- Carries one pair of legs of a six-legged laboratory walker and holds the ends of two lift wires.
- Datum: axis of the M5 threaded spine, which passes square through the part. y is sideways, z up.
- The spine's nuts clamp the part between 9 mm washers.
- Two insulating bushes, with 4.95 mm spigots up to 3 mm long, are glued in at y = ±15, z = 2.
- Two spring leaves, 13 mm high, lie on the rear face from |y| = 21 to 28 and must leave it pointing 6° forward.
- Each leaf's clamp has two 2.98 mm spigots at z = ±3.25 and |y| = 24.5, which reach 1.5 mm past the leaf. Countersunk M2 screws (3.8 mm heads, whose cones reach 0.95 mm in) enter from the front.
- Loads: 16 N along the spine and 11 N upward at a bush; up to 1 N upward on a foot at |y| = 120.
- Dry laboratory; four a year.

The leaf joint sets the thickness. The spigot needs 1.5 mm and the screw's cone 0.95 mm, 2.45 mm together. A 3 mm plate with a 6° seat still has 2.65 mm at the screws; a 2 mm plate would let cone and spigot collide.

Strength is no issue. 16 N acting 10.5 mm beyond the washer's edge, on a section of 13 × 3 mm, gives about 9 MPa, and the 11 N upward adds 1.4 MPa. Aluminium 6061 is therefore enough, and it keeps the walker light.

The outline is a plain bar of 56 × 13 mm, milled from flat stock, since four a year pay for no die. The part is tilted for each seat, so that the 3 mm holes are reamed square to the leaf. Each seat starts flush at y = 21 and leaves 2.3 mm at the tip.

The spine's hole is 5.1 mm, so the beam slides along the thread and can be set. The bush holes are 5 mm, which leaves 0.05 mm for glue.

The part in CadQuery (millimetres):

```python
"""Cross beam. Cross beam of the front or rear pair; the spine runs along x through the origin."""

import math
import cadquery as cq

ROOT_Y = 28  # ends of the beam
HEIGHT = 13  # beam and leaves
PLATE = 3  # thickness of the beam
EDGE = 0.3  # lead-in chamfers
SPINE_HOLE = 5.1
LAP = 7  # clamped length at each end
SEAT_ANGLE = 6  # slant of each seat, by which its leaf points forward
SCREW_GAP = 6.5
SPIGOT_HOLE = 3
COUNTERSINK = 3.9
LIFT_Y, LIFT_Z = 15, 2
ANCHOR_HOLE = 5
SEAT_DROP = LAP / 2 * math.tan(math.radians(SEAT_ANGLE))
SEAT_THICK = (PLATE - SEAT_DROP) / math.cos(math.radians(SEAT_ANGLE))
ROOT_SEAT = cq.Plane(
    origin=(PLATE / 2 - SEAT_DROP, ROOT_Y - LAP / 2, 0),
    xDir=(0, 0, 1),
    normal=(-math.cos(math.radians(SEAT_ANGLE)), -math.sin(math.radians(SEAT_ANGLE)), 0),
)  # normal points forward, into the beam
SCREW_ZS = (-SCREW_GAP / 2, SCREW_GAP / 2)
LIFT_HOLES = [(side * LIFT_Y, LIFT_Z) for side in (1, -1)]


def cut_seat(part, turn):
    """A leaf's slanted seat, with two holes square to it: reamed for the clamp's spigots, and countersunk in front."""
    sink = (COUNTERSINK - SPIGOT_HOLE) / 2
    radius = SPIGOT_HOLE / 2
    recess = cq.Workplane(ROOT_SEAT).rect(2 * HEIGHT, 2 * LAP).extrude(-PLATE)
    hole = (
        cq.Workplane("XZ")
        .polyline([
            (0, -EDGE),
            (radius + 2 * EDGE, -EDGE),
            (radius, EDGE),
            (radius, SEAT_THICK - sink),
            (radius + 2 * sink, SEAT_THICK + sink),
            (0, SEAT_THICK + sink),
        ])
        .close()
        .revolve(360, (0, 0, 0), (0, 1, 0))
        .val()
    )
    holes = (
        cq.Workplane(ROOT_SEAT)
        .pushPoints([(z, 0) for z in SCREW_ZS])
        .eachpoint(lambda loc: hole.moved(loc), useLocalCoordinates=True)
    )
    for tool in (recess, holes):
        part = part.cut(tool.rotate((0, 0, 0), (1, 0, 0), turn))
    return part


beam = (
    cq.Workplane("YZ")
    .workplane(offset=-PLATE / 2)
    .rect(2 * ROOT_Y, HEIGHT)
    .circle(SPINE_HOLE / 2)
    .pushPoints(LIFT_HOLES)
    .circle(ANCHOR_HOLE / 2)
    .extrude(PLATE)
    .edges("%CIRCLE")
    .chamfer(EDGE)
)
for turn in (0, 180):
    beam = cut_seat(beam, turn)

result = beam
```
